Three metal rods feel for the surface of molten aluminium ahead of a robot's wrist. This block holds them on the forearm's upper edge and lets an operator slide each one to a new depth by hand.

From the block's centre on that edge:
- Rods 6 mm, side by side 25 mm apart, axes 13 mm above the edge. Each runs in an insulating sleeve, 10 mm outside, pressed into the block; the rod has 0.2 mm of play in it.
- Rod ends reach about 370 mm from the centre and should wander no more than 1.5 mm.
- Each rod is locked from above by a knob with an M5 × 20 stud. The stud's tip is ceramic, so that it doesn't join the rod to the block.
- The edge has two M5 threads, at 22 mm along and 12.5 across, diagonally opposite. Seen from above by someone who faces the wrist, the far one is on the right.

Loads are hand forces and vibration. Warm, with some splash. One block per robot, 300 a year.

Wander at the rod's end sets the length. With 70 mm of sleeve, 0.2 mm of play becomes 0.2 / 70 × 335, or about 1 mm, at the end.

One aluminium block for all three rods keeps them parallel. It is milled from plate: at 300 a year a casting would still need every hole. It measures 70 × 76 × 27 mm. The bores are 10 mm, 13 mm up, and are reamed after the crossing holes are drilled, so that no burr cuts the sleeves.

Each knob has an M5 thread above the middle of its bore, and breaks through into it. There the stud also passes through the sleeve's side and stops it from turning.

The two fixing screws go down between the bores, on the diagonal that the forearm gives. Their heads are sunk 9 mm, to just the height of the bores' tops, and about 5 mm of metal remains between screw hole and bore. The heads stay below the knobs and out of the hand's way.

The model, in CadQuery:

```python
"""Probe clamp. X points along the forearm, away from the wrist, and Z up from its edge."""

import cadquery as cq

CLEAR_5 = 5.5
FOREARM_W = 90
PROBE_Y = 58
PROBE_PITCH = 25
PROBE_CLAMP_L = 70
PROBE_CLAMP_H = 27
PROBE_CLAMP_W = 76
SLEEVE_D = 10
PROBE_CLAMP_SCREWS = [(-22, -PROBE_PITCH / 2), (22, PROBE_PITCH / 2)]
PROBE_LEVELS = (-PROBE_PITCH, 0, PROBE_PITCH)
TOP = FOREARM_W / 2

PROBE_H = PROBE_Y - TOP

sleeves = (
    cq.Workplane("YZ", origin=(-PROBE_CLAMP_L / 2, 0, PROBE_H))
    .pushPoints([(y, 0) for y in PROBE_LEVELS])
    .circle(SLEEVE_D / 2)
    .extrude(PROBE_CLAMP_L)
)

clamp = (
    cq.Workplane("XY")
    .box(PROBE_CLAMP_L, PROBE_CLAMP_W, PROBE_CLAMP_H, centered=(True, True, False))
    .cut(sleeves)
    .faces(">Z")
    .workplane(origin=(0, 0, 0))
    .pushPoints([(0, y) for y in PROBE_LEVELS])
    .hole(5, PROBE_CLAMP_H - PROBE_H - SLEEVE_D / 2 + 1)
    .faces(">Z")
    .workplane(origin=(0, 0, 0))
    .pushPoints([(x, -y) for x, y in PROBE_CLAMP_SCREWS])
    .cboreHole(CLEAR_5, 9.5, 9)
)

result = clamp
```
